Cooling air enters a cabinet through a 250 x 490 mm window in its removable rear panel and should all pass the condenser coil behind it. Between panel and coil is a gap of 4 mm, through which air would slip round the fins; this part closes it. The coil's frame is 274 x 520 mm, centred on the window from side to side, with its middle 2 mm above the window's. Heads of screws stand on the panel's inner face, 265 mm above and below the window's centre and 9.5 mm across. The part must stay on the panel when that is taken off, and mustn't push the panel out of shape. Air reaches 40 °C, with dust and some spray. Only 20 are needed a year.

The gap will vary from cabinet to cabinet, so the seal has to be soft and thick compared with it. Closed-cell EPDM sponge of 6.5 mm is pressed to 4, or 38 %, and still touches if the gap opens by a millimetre or two. It stands up to water and warm air.

The frame is 10 mm wide round the window: 270 x 510 mm outside. That keeps it on the coil's frame, and 5 mm clear of the screw heads, whose edges start 260 mm from the centre. Its area is 0.0152 m², and at about 20 kPa it pushes with 300 N, which the panel's screws can take; a wider frame would only push harder.

One side is self-adhesive and sticks to the panel. For 20 a year a cutting die doesn't pay, so it is cut from sheet on its liner by laser, with 8 mm corner radii.

The part in CadQuery (millimetres):

```python
"""Condenser gasket. Closes the gap between the rear panel and the rear coil, so that no air passes round the fins."""

import cadquery as cq

PANEL_R = 8
GASKET = 6.5
GASKET_W = 10
INTAKE = (250, 490)

result = (
    cq.Workplane("YZ")
    .rect(INTAKE[0] + 2 * GASKET_W, INTAKE[1] + 2 * GASKET_W)
    .rect(*INTAKE)
    .extrude(GASKET / 2, both=True)
    .edges("|X")
    .fillet(PANEL_R)
)
```
